A toy robot's gearbox needs an intermediate gear just before its output, where the torque is already high. Axial places are measured from the gearbox's middle plane.

- Runs on a fixed 2.0 mm steel pin between walls at 14.8 and 28.3.
- Driven 3:1 by a pinion of 10 teeth, module 0.5, shifted +0.4, at 9.95 mm centres, with teeth from 19.1 to 23.0.
- That pinion's shaft also carries a wheel 15.6 mm across, from 17.4 to 19.1, which must pass clear.
- Drives a wheel of 20 teeth, module 0.7, unshifted, 2:1, at 10.7 mm centres, from 23.5 to 27.8.
- Torque up to 0.054 N m at 367 rpm or less.
- Greased once; 120,000 pieces a year.

At 0.054 N m the driving teeth carry 0.054 / 0.0035 = 15.4 N, about twice the 7.2 N on the driven ones. So the 10-tooth pinion is long, 5.4 mm, and overlaps its partner at both ends. The 30-tooth wheel is 3.1 mm wide. Both are one acetal moulding, so the torque crosses no joint.

The wheel on the neighbouring shaft comes within 9.95 - 7.8 = 2.15 mm of this axis. The hub beside it is therefore 3.9 mm across, which leaves 0.2 mm.

A solid wheel of this width would sink as it cools. I core it 1.1 mm deep between hub and rim, which leaves a 2 mm web. The hub reaches from wall to wall with 0.3 mm of total float. Its bore is 2.24 mm wide at the ends, so its length of 13.2 mm limits the gear's lean under two unequal forces to 0.24 / 13.2 = 0.018, or 1 degree. The bore narrows from both ends to 2.1 mm at its middle, as two core pins form it. The gate lies in a dimple below the hub's end face.

CAD program (FreeCAD, mm):

```python
"""Third gear. z = 0 is the wheel's inner face, 19.6 from the gearbox's middle plane, and z points away from that plane."""

import math
import FreeCAD as App
import Part
from FreeCAD import Vector

PLAY = 0.1  # the hub's outer end is smaller than GEAR_HUB by this all round
DRAFT = 0.6
SLOPE = math.tan(math.radians(DRAFT))
LEAD_IN = 0.3


class Mesh:
    def __init__(self, module, pinion, wheel, wheel_shift, centres, track):
        self.module = module
        self.pinion = pinion
        self.wheel = wheel
        self.wheel_shift = wheel_shift
        self.centres = centres
        self.track = track


MESHES = [Mesh(0.5, 9, 30, -0.4, 9.7, (15.1, 16.6)), Mesh(0.5, 10, 30, -0.4, 9.95, (17.4, 19.1)),
          Mesh(0.5, 10, 30, -0.4, 9.95, (19.6, 22.7)), Mesh(0.7, 10, 20, 0, 10.7, (23.5, 27.8))]  # from the motor on: 60 to 1
PINION_SHIFT, FINE_BACKLASH, FINE_DEDENDUM, ROOT_ROUND = 0.4, 0.14, 1.35, 0.4  # in modules
PINION_SPARE = 0.3
WHEEL_WEB, WHEEL_RIM = 2, 1.2  # of the two wide wheels
GEAR_BORE = 2.1
GEAR_HUB = 3.9
GEAR_FLOAT = 0.15
GATE_AT, GATE_DIMPLE, GATE_SINK = 1.55, 1.4, 0.3  # keeps the gate's scar below a hub's thrust face
PLATE_Y = (12.6, 14.8)
COVER_Y = (28.3, 30.4)


def peg(x, y, d, z0, z1):
    """A round boss or hole that has its size at z0 and narrows by the draft toward z1."""
    way = 1 if z1 > z0 else -1
    height = abs(z1 - z0)
    return Part.makeCone(d / 2, d / 2 - height * SLOPE, height, Vector(x, y, z0), Vector(0, 0, way))


def tooth_outline(teeth, module, backlash, shift=0.0, dedendum=1.25, root_round=0.0):
    """Involute teeth of 20 degrees, one of them centred on +x. The lowest root_round modules of each gap are one arc."""
    pitch, pressure = module * teeth / 2, math.radians(20)
    base, tip, root = pitch * math.cos(pressure), pitch + module * (1 + shift), pitch - module * (dedendum - shift)
    if shift > 0:
        tip -= module / 10  # keeps a land on the tips of a small pinion
    thick = (module * (math.pi / 2 + 2 * shift * math.tan(pressure)) - backlash) / (2 * pitch)

    def involute(angle):
        return math.tan(angle) - angle

    def flank(r, k, side):
        angle = 2 * math.pi * k / teeth + side * (thick + involute(pressure) - involute(math.acos(min(base / r, 1))))
        return Vector(r * math.cos(angle), r * math.sin(angle), 0)

    low = root + module * root_round
    foot = max(base, low)
    outline = []
    for k in range(teeth):
        if low < foot:
            outline.append(Part.LineSegment(flank(low, k, -1), flank(foot, k, -1)))
        outline.append(Part.Arc(flank(foot, k, -1), flank((foot + tip) / 2, k, -1), flank(tip, k, -1)))
        outline.append(Part.LineSegment(flank(tip, k, -1), flank(tip, k, 1)))
        outline.append(Part.Arc(flank(tip, k, 1), flank((foot + tip) / 2, k, 1), flank(foot, k, 1)))
        if low < foot:
            outline.append(Part.LineSegment(flank(foot, k, 1), flank(low, k, 1)))
        gap = flank(low, k, 1), flank(low, k + 1, -1)
        outline.append(Part.Arc(gap[0], flank(root, k + 0.5, 0), gap[1]) if root_round else Part.LineSegment(*gap))
    return Part.Face(Part.Wire([curve.toShape() for curve in outline]))


def pinion_teeth(mesh):
    return tooth_outline(mesh.pinion, mesh.module, FINE_BACKLASH * mesh.module, PINION_SHIFT, FINE_DEDENDUM, ROOT_ROUND)


def fine_wheel(mesh):
    """A wheel that stands on z = 0, with a hub down to the gear plate; a wide one is cored between hub and rim."""
    inner, outer = mesh.track
    outline = tooth_outline(mesh.wheel, mesh.module, FINE_BACKLASH * mesh.module, mesh.wheel_shift, FINE_DEDENDUM, ROOT_ROUND)
    wheel = outline.extrude(Vector(0, 0, outer - inner))
    cored = min(outer - inner - WHEEL_WEB, WHEEL_RIM)
    if cored > 0:
        wheel = wheel.cut(peg(0, 0, mesh.module * (mesh.wheel + 2 * (mesh.wheel_shift - FINE_DEDENDUM)) - 2 * WHEEL_RIM, 0, cored))
    return wheel.fuse(peg(0, 0, GEAR_HUB, max(cored, 0), PLATE_Y[1] + GEAR_FLOAT - inner)).removeSplitter()


stage = 2

driven, drives = MESHES[stage:stage + 2]
low, wheel_top, pinion_top, high = (y - driven.track[0] for y in (PLATE_Y[1] + GEAR_FLOAT, driven.track[1], drives.track[1] + PINION_SPARE, COVER_Y[0] - GEAR_FLOAT))

gear = fine_wheel(driven)
pinion = pinion_teeth(drives).extrude(Vector(0, 0, pinion_top - wheel_top))
pinion.translate(Vector(0, 0, wheel_top))
gear = gear.fuse(pinion).removeSplitter()
gear = gear.fuse(peg(0, 0, GEAR_HUB - 2 * PLAY, pinion_top, high)).removeSplitter()

mouth = GEAR_BORE + (high - low) * SLOPE  # two core pins meet at the bore's waist
for end in (low, high):
    gear = gear.cut(peg(0, 0, mouth, end, (low + high) / 2))
gear = gear.cut(Part.makeCone(mouth / 2 + LEAD_IN, 0, mouth / 2 + LEAD_IN, Vector(0, 0, low)))
gear = gear.cut(peg(GATE_AT, 0, GATE_DIMPLE, low, low + GATE_SINK))

result = gear.removeSplitter()
Part.show(result)
```
